This piece closes a hobby servo's gear room and carries the servo on its panel. Datum: middle of the seam with the lower case, heights upward, output toward +x.

- Lower case: 40.3 x 20.1 outside; lips 38.2 x 18.0 rise 3.2.
- x = 10.1: ball bearing 12.7 x 3.175, lower face at 7.8, outer ring's bore 10.9. A 5.9 shaft passes out; the horn starts at 14.0.
- x = -1.3: knurled brass bush, 4.44 across, from 7.75 to 10.4.
- x = -10.3: 1.48 pin, ending at 10.2.
- Gears: 17.7 across at 10.1 and 9.8 at -10.3, up to 5.35; 15.1 at -1.3, up to 7.65; 4.6 at -10.3, up to 7.95.
- Four 2 mm thread-forming screws on 36.2 x 16 reach 6.0.
- Panel face at 0.6; screws on 49.5 x 10, in rubber bushes for 4.5 holes.
- Label 15 x 14.6 x 0.15.

Stall puts 360 N sideways on the bearing, 170 N on the bush and up to 70 N on the pin. -20 to 60 °C; 200,000 a year.

Seats, ears and screw holes in one piece, 200,000 times a year, call for injection moulding. PA6-GF30 is strong enough: the bearing presses on the 2.8 of straight seat with 360 / (12.7 x 2.8) = 10 MPa, the bush on its 2.1 with 170 / (4.4 x 2.1) = 18 MPa, and the pin on its 1.65 with up to 70 / (1.48 x 1.65) = 29 MPa. Moist and at 60 °C it still bears over 60 MPa.

The mould parts under the ears, so everything above and below draws straight. Side walls are 1.0 thick. A raised plateau gives the upper gear and the bosses their height, while the shoulders stay low. Six beads grip the bearing's ring by 0.1, and the plain wall between them carries the load. The shoulder behind is relieved so that it touches the outer ring only. Ribs tie the bearing's boss to the bush's boss and the vault's wall.

The outer boss ends at 13.3, 0.7 below the horn. The shaft's hole is 6.3, 0.2 clear all round.

The ears are 2.5 thick, each with a sloping rib. Their 4.5 holes open endward through 2.8 slots, so the rubber bushes slip in from the side. Pilot holes of 1.6 take the screws' threads. The label lies in a recess as deep as itself.

The model, in FreeCAD:

```python
"""Top case. Gear cover with the mounting ears. Origin: the middle of the upper seam."""

import FreeCAD as App
import Part
from FreeCAD import Vector
import math

LENGTH, WIDTH, HEIGHT = 40.7, 20.5, 39.5
CORNER_R = 1.1
DRAFT = 0.5
WALL, FLOOR = 1.0, 1.2
FIT = 0.05  # play a side at lips and seats
END_PLAY = 0.2  # for what lies between two mouldings, so that it never holds them apart
CRUSH_R, CRUSH_GRIP = 0.4, 0.1  # beads that take up the play of a moulded seat; their interference
LEAD_IN, INSIDE_R = 0.3, 0.3
LOWER_SEAM_Z, UPPER_SEAM_Z = 4.8, 26.2
SEAM_BREAK = 0.1
TAPER = (UPPER_SEAM_Z - LOWER_SEAM_Z) * math.tan(math.radians(DRAFT))  # by which the middle case narrows, a side
SHOULDER_Z, SHOULDER_EDGE_R = 35.3, 0.2
TIER_Z, TIER_INSET = 35.7, 0.65
PLATEAU_Z, PLATEAU_R, PLATEAU_X = 37.5, 9.35, -15.3
BEVEL_H, BEVEL_W, RAMP_W, PLATEAU_EDGE_R = 1.3, 0.9, 1.4, 0.4
BLEND_R = 0.2  # at the roots of steps and ears, and on the edges of ears and ribs
STEP_D, STEP_Z, BOSS_D, STEP_EDGE_R = 13.9, 38.5, 11.4, 0.3
SHAFT_HOLE_D = 6.3
LABEL_X, LABEL_L, LABEL_W, LABEL_R, LABEL_T = -5.0, 15.0, 14.6, 1.2, 0.15
LABEL_GAP = 0.15
EAR_SPAN, EAR_W, EAR_Z, EAR_T, EAR_R = 54.5, 18.3, 26.8, 2.5, 1.2
MOUNT_X, MOUNT_Y, MOUNT_D, MOUNT_SLOT = 49.5, 10.0, 4.5, 2.8  # standard servo mounting pattern; the panel's opening is 42 x 21, to pass the lead's grommet, which sits lower in the servo
EAR_RIB_W, EAR_RIB_H = 1.4, 1.5
VAULT_Z, VAULT_R, VAULT_X = 36.2, 8.35, -13.6  # the room under the plateau
SCREW_X, SCREW_Y = 36.2, 16.0
SCREW_D = 2.0
PILOT_D = 1.6
PILOT_END_Z = 33.5
PILLAR_R = 2.1


class Teeth:
    def __init__(self, module, count):
        self.module = module
        self.count = count

    @property
    def pitch_r(self):
        return self.module * self.count / 2


def stage(module, pinion, wheel):
    """A pinion and its wheel; their shifts cancel, so the centre distance stays the standard one."""
    return Teeth(module, pinion), Teeth(module, wheel)


MOTOR_PINION, WHEEL_A = stage(0.3, 9, 51)  # module 0.3 is the finest hob
PINION_C, OUTPUT_WHEEL = stage(0.6, 10, 28)
OUTPUT_X = 10.1
CENTRE_X = OUTPUT_X - OUTPUT_WHEEL.pitch_r - PINION_C.pitch_r
MOTOR_X = CENTRE_X - WHEEL_A.pitch_r - MOTOR_PINION.pitch_r  # the hat pin stands over the motor
DECK_Z, DECK_T = 23.1, 1.0  # the deck lies above DECK_Z over the motor, and below it under the output
RIB_T = 1.0
GEAR_GAP, GEAR_PLAY = 0.3, 0.15  # between wheels that overlap; end play
THRUST = 0.1  # by which a pinion's stub stands out of its wheel, and a bush out of its seat
WHEEL_A_T, WHEEL_B_T, OUTPUT_WHEEL_T, WHEEL_C_T = 0.8, 1.3, 4.4, 2.0
WHEEL_A_Z = DECK_Z + DECK_T + 2 * THRUST
WHEEL_B_Z = WHEEL_A_Z + WHEEL_A_T + GEAR_GAP
OUTPUT_Z = WHEEL_B_Z + WHEEL_B_T + GEAR_GAP
HAT_TOP_Z = OUTPUT_Z + OUTPUT_WHEEL_T
WHEEL_C_Z = HAT_TOP_Z + GEAR_GAP
TRAIN_TOP_Z = WHEEL_C_Z + WHEEL_C_T + GEAR_GAP  # pinion B's end, so that its boss clears wheel C
PINION_C_STUB = WHEEL_C_T + THRUST
HAT_BORE = 1.5
PIN_PLAY = 0.02
HAT_PIN_D = HAT_BORE - PIN_PLAY
PIN_TOP_Z = 36.4
SOCKET_END_Z = PIN_TOP_Z + END_PLAY
HAT_BOSS_D = 3.8
TOP_BUSH_Z = WHEEL_C_Z + PINION_C_STUB + GEAR_PLAY
TOP_BUSH_SEAT = 4.4


class Bearing:
    def __init__(self, d, width, outer_ring_bore):
        self.d = d
        self.width = width
        self.outer_ring_bore = outer_ring_bore


UPPER_BEARING = Bearing(12.7, 3.175, 10.9)
UPPER_BEARING_Z = TRAIN_TOP_Z
RING_RELIEF = 0.2
SEAT_BEADS = 6  # in the moulded seats

UP = Vector(0, 0, 1)


def at(z):
    """Height above the upper seam of a height in the case."""
    return z - UPPER_SEAM_Z


def joined(arcs):
    """A closed wire of arcs, with straight lines from each to the next."""
    edges = []
    for arc, following in zip(arcs, arcs[1:] + arcs[:1]):
        edges += [arc, Part.makeLine(arc.Vertexes[-1].Point, following.Vertexes[0].Point)]
    return Part.Wire(edges)


def rounded_rectangle(length, width, radius, centre):
    a, b = length / 2 - radius, width / 2 - radius
    corners = ((a, b, 0), (-a, b, 90), (-a, -b, 180), (a, -b, 270))
    return joined([Part.makeCircle(radius, centre + Vector(x, y, 0), UP, angle, angle + 90) for x, y, angle in corners])


def prism(wire, height):
    return Part.Face(wire).extrude(Vector(0, 0, height))


def outline(inset, z):
    """The case's plan, drawn in from its widest size."""
    return rounded_rectangle(LENGTH - 2 * inset, WIDTH - 2 * inset, max(CORNER_R - inset, 0.5), Vector(0, 0, z))


def pillars(radius, z):
    """The four screw pillars, each filling its corner of the case."""
    x, y = SCREW_X / 2 + radius, SCREW_Y / 2 + radius
    return [rounded_rectangle(4 * radius, 4 * radius, radius, Vector(i * x, j * y, z)) for i in (-1, 1) for j in (-1, 1)]


def drafted_room(inset, depth):
    """The room between walls and pillars, from its mouth at z = 0 upward, narrowing by its draft."""
    draft = depth * math.tan(math.radians(DRAFT))
    hollow = Part.makeLoft([outline(inset, 0), outline(inset + draft, depth)], True, True)
    for foot, head in zip(pillars(PILLAR_R, 0), pillars(PILLAR_R + draft, depth)):
        hollow = hollow.cut(Part.makeLoft([foot, head], True, True))
    hollow = hollow.removeSplitter()
    return hollow.makeFillet(INSIDE_R, edges_at(hollow, depth))


def d_shape(radius, end_x, corner_r, z):
    """Round about the output, square at the motor end."""
    x, y = end_x + corner_r, radius - corner_r
    return joined([
        Part.makeCircle(radius, Vector(OUTPUT_X, 0, z), UP, -90, 90),
        Part.makeCircle(corner_r, Vector(x, y, z), UP, 90, 180),
        Part.makeCircle(corner_r, Vector(x, -y, z), UP, 180, 270),
    ])


def edges_at(part, z):
    return [e for e in part.Edges
            if abs(e.CenterOfMass.z - z) < 1e-3 and all(abs(v.Z - z) < 1e-3 for v in e.Vertexes)]


def circles(part, d, z):
    """The round edges of diameter d at height z."""
    return [e for e in edges_at(part, z) if isinstance(e.Curve, Part.Circle) and abs(2 * e.Curve.Radius - d) < 1e-3]


def crush_bead(length):
    """A bead from z = 0, where its nose leads the mating piece in, to z = length."""
    nose = CRUSH_R / 2
    bead = Part.makeCone(CRUSH_R - nose, CRUSH_R, nose)
    return bead.fuse(Part.makeCylinder(CRUSH_R, length - nose, Vector(0, 0, nose)))


def socket(d, depth):
    """The room for a pin, bush or ring, from its mouth at z = 0 up to its flat floor."""
    hole = Part.makeCylinder(d / 2, depth)
    return hole.fuse(Part.makeCone(d / 2 + LEAD_IN, d / 2, LEAD_IN)).removeSplitter()


def beaded_seat(d, depth):
    """A socket whose beads give the grip, and whose wall carries the load."""
    seat = socket(d, depth)
    bead = crush_bead(depth - LEAD_IN).translated(Vector((d - CRUSH_GRIP) / 2 + CRUSH_R, 0, LEAD_IN))
    for i in range(SEAT_BEADS):
        seat = seat.cut(bead.rotated(Vector(0, 0, 0), UP, (i + 0.5) * 360 / SEAT_BEADS))
    return seat


def bearing_seat(bearing):
    """The shoulder touches the outer ring only."""
    seat = beaded_seat(bearing.d, bearing.width)
    return seat.fuse(Part.makeCylinder(bearing.outer_ring_bore / 2, bearing.width + RING_RELIEF)).removeSplitter()


def ear_ribs():
    """The sloping ribs of both ears as one bar, sunk into them; z = 0 is the ears' upper face."""
    root_x, tip_x = LENGTH / 2 - WALL / 2, EAR_SPAN / 2 - BLEND_R
    side = EAR_RIB_W / 2
    points = [(-tip_x, -WALL), (tip_x, -WALL), (tip_x, 0), (root_x, EAR_RIB_H), (-root_x, EAR_RIB_H), (-tip_x, 0), (-tip_x, -WALL)]
    profile = Part.makePolygon([Vector(x, -side, z) for x, z in points])
    ribs = Part.Face(profile).extrude(Vector(0, EAR_RIB_W, 0))
    upper = [e for e in ribs.Edges if e.CenterOfMass.z > 1e-3 and abs(abs(e.CenterOfMass.y) - side) < 1e-3]
    return ribs.makeFillet(BLEND_R, upper)


ceiling_z = SHOULDER_Z - FLOOR
ear_top = at(EAR_Z + EAR_T)
draft = (SHOULDER_Z - EAR_Z) * math.tan(math.radians(DRAFT))
case = Part.makeLoft([
    outline(TAPER, 0),
    outline(TAPER, at(EAR_Z)),  # the mould parts under the ears
    outline(TAPER + draft, at(SHOULDER_Z)),
], True, True)
case = case.makeFillet(SHOULDER_EDGE_R, edges_at(case, at(SHOULDER_Z)))
case = case.makeChamfer(SEAM_BREAK, edges_at(case, 0))

# thin tier, then the plateau with its bevel and ramp
tier = d_shape(WIDTH / 2 - TIER_INSET, TIER_INSET - LENGTH / 2, CORNER_R - TIER_INSET / 2, at(SHOULDER_Z))
case = case.fuse(prism(tier, TIER_Z - SHOULDER_Z)).removeSplitter()
case = case.makeFillet(SHOULDER_EDGE_R, edges_at(case, at(TIER_Z)))
ramp = RAMP_W / (PLATEAU_Z - TIER_Z)
sections = []
for z, radius in ((TIER_Z, PLATEAU_R), (PLATEAU_Z - BEVEL_H, PLATEAU_R), (PLATEAU_Z, PLATEAU_R - BEVEL_W)):
    sections.append(d_shape(radius, PLATEAU_X + ramp * (z - TIER_Z), 1.5 * PLATEAU_EDGE_R, at(z)))
case = case.fuse(Part.makeLoft(sections, True, True)).removeSplitter()
case = case.makeFillet(PLATEAU_EDGE_R, edges_at(case, at(PLATEAU_Z)))
label = rounded_rectangle(LABEL_L + 2 * LABEL_GAP, LABEL_W + 2 * LABEL_GAP, LABEL_R + LABEL_GAP, Vector(LABEL_X, 0, at(PLATEAU_Z)))
case = case.cut(prism(label, -LABEL_T))

# stepped boss round the output
for d, foot_z, top_z in ((STEP_D, PLATEAU_Z, STEP_Z), (BOSS_D, STEP_Z, HEIGHT)):
    case = case.fuse(Part.makeCylinder(d / 2, top_z - foot_z, Vector(OUTPUT_X, 0, at(foot_z)))).removeSplitter()
    case = case.makeFillet(STEP_EDGE_R, edges_at(case, at(top_z)))
    case = case.makeFillet(BLEND_R, circles(case, d, at(foot_z)))

# ears, with open-sided holes and a rib each
ears = prism(rounded_rectangle(EAR_SPAN, EAR_W, EAR_R, Vector(0, 0, at(EAR_Z))), EAR_T)
for y in (-MOUNT_Y / 2, MOUNT_Y / 2):
    hole = Part.makeCylinder(MOUNT_D / 2, EAR_T, Vector(MOUNT_X / 2, y, at(EAR_Z)))
    slot = Part.makeBox(MOUNT_D, MOUNT_SLOT, EAR_T, Vector(MOUNT_X / 2, y - MOUNT_SLOT / 2, at(EAR_Z)))
    for angle in (0, 180):
        ears = ears.cut(hole.rotated(Vector(0, 0, 0), UP, angle))
        ears = ears.cut(slot.rotated(Vector(0, 0, 0), UP, angle))
case = case.fuse(ears).removeSplitter()
case = case.makeFillet(BLEND_R, edges_at(case, ear_top))
case = case.fuse(ear_ribs().translated(Vector(0, 0, ear_top))).removeSplitter()

# gear room, and the vault over the upper gears
room = drafted_room(TAPER + WALL, at(ceiling_z))
draft = (VAULT_Z - ceiling_z) * math.tan(math.radians(2 * DRAFT))
vault = Part.makeLoft([
    d_shape(VAULT_R, VAULT_X, CORNER_R, at(ceiling_z)),
    d_shape(VAULT_R - draft, VAULT_X + draft, CORNER_R - draft, at(VAULT_Z)),
], True, True)

# bosses of the upper bearing and the top bush, tied by ribs to each other and to the vault's wall
rib = Part.makeBox(2 * RIB_T, RIB_T, VAULT_Z - ceiling_z,
                   Vector(OUTPUT_X + UPPER_BEARING.d / 2 + RIB_T / 2, -RIB_T / 2, at(ceiling_z)))
for angle in (0, 90, 180, 270):
    vault = vault.cut(rib.rotated(Vector(OUTPUT_X, 0, 0), UP, angle))
case = case.cut(room).cut(vault).removeSplitter()
for x, d, mouth_z in ((OUTPUT_X, UPPER_BEARING.d + 2 * RIB_T, UPPER_BEARING_Z), (CENTRE_X, TOP_BUSH_SEAT + 2 * RIB_T, TOP_BUSH_Z + THRUST),
                      (MOTOR_X, HAT_BOSS_D, TRAIN_TOP_Z + GEAR_PLAY)):
    case = case.fuse(Part.makeCylinder(d / 2, VAULT_Z - mouth_z, Vector(x, 0, at(mouth_z)))).removeSplitter()

# seats of bearing and bush, the shaft's hole and the hat pin's socket
bearing_place = Vector(OUTPUT_X, 0, at(UPPER_BEARING_Z))
case = case.cut(bearing_seat(UPPER_BEARING).translated(bearing_place))
case = case.cut(Part.makeCylinder(SHAFT_HOLE_D / 2, HEIGHT - UPPER_BEARING_Z, bearing_place))
for x, d, mouth_z in ((CENTRE_X, TOP_BUSH_SEAT, TOP_BUSH_Z + THRUST), (MOTOR_X, HAT_PIN_D, TRAIN_TOP_Z + GEAR_PLAY)):
    case = case.cut(socket(d, SOCKET_END_Z - mouth_z).translated(Vector(x, 0, at(mouth_z))))

# pilot holes of the case screws
sink_r = SCREW_D / 2 + FIT
sink_depth = (sink_r - PILOT_D / 2) / math.tan(math.radians(60 / 2))
pilot = Part.makeCylinder(PILOT_D / 2, at(PILOT_END_Z)).fuse(Part.makeCone(sink_r, PILOT_D / 2, sink_depth)).removeSplitter()
for x in (-SCREW_X / 2, SCREW_X / 2):
    for y in (-SCREW_Y / 2, SCREW_Y / 2):
        case = case.cut(pilot.translated(Vector(x, y, 0)))

result = case.removeSplitter()
Part.show(result)
```
